On a doner slicer, a plate that presses against the meat sets the slice thickness. Its M5 stud runs parallel to the flat steel side of the blade carrier, 14 mm out from it. This part ties the stud to the carrier: two knurled nuts, 20 mm across with 10 mm seats, clamp it from both faces, and turning them shifts the stud.

The meat can push along the stud with up to 450 N. Fat and washing water reach the part, and fingers work the nuts beside it. 300 a year.

The stud's push tries to bend the lug off the carrier's side: 450 N at 14 mm is 6.3 N m. A flat piece 22 mm high and 4 mm thick has a section modulus of 59 mm³ and sees 107 MPa. At 3 mm it would be 191 MPa, too near the yield of 304.

The 22 mm height more than covers the nuts' 10 mm seats and sets the length of the weld. The hole is 5.5 mm, so the stud slides freely while the nuts alone locate it. The two outer corners are rounded to 5 mm for the fingers. It is a plain laser-cut blank in 304 with a straight edge for welding, tumbled before that so that no sharp edge or burr meets the fingers.

CAD program (FreeCAD, mm):

```python
"""Stud lug. The origin lies on the stud's axis, in one face of the lug; the stud runs along y, and the carrier's side is at x = -14."""

import FreeCAD as App
import Part
from FreeCAD import Vector

CLEARANCE = {3: 3.4, 4: 4.5, 5: 5.5, 6: 6.6, 8: 9, 10: 11}
SPIT_X = 515
CRADLE_W = 92
CRADLE_X1 = SPIT_X + CRADLE_W / 2
STUD_AT = (575, -18)
LUG_T = 4

x0 = CRADLE_X1 - STUD_AT[0]
lug = Part.makeBox(11 - x0, LUG_T, 22, Vector(x0, 0, -11))

# Round the two corners away from the carrier
corners = [
    e for e in lug.Edges
    if abs(e.CenterOfMass.x - 11) < 1e-6 and abs(e.CenterOfMass.y - LUG_T / 2) < 1e-6
]
lug = lug.makeFillet(5, corners)

hole = Part.makeCylinder(CLEARANCE[5] / 2, LUG_T + 2, Vector(0, -1, 0), Vector(0, 1, 0))

result = lug.cut(hole)
Part.show(result)
```
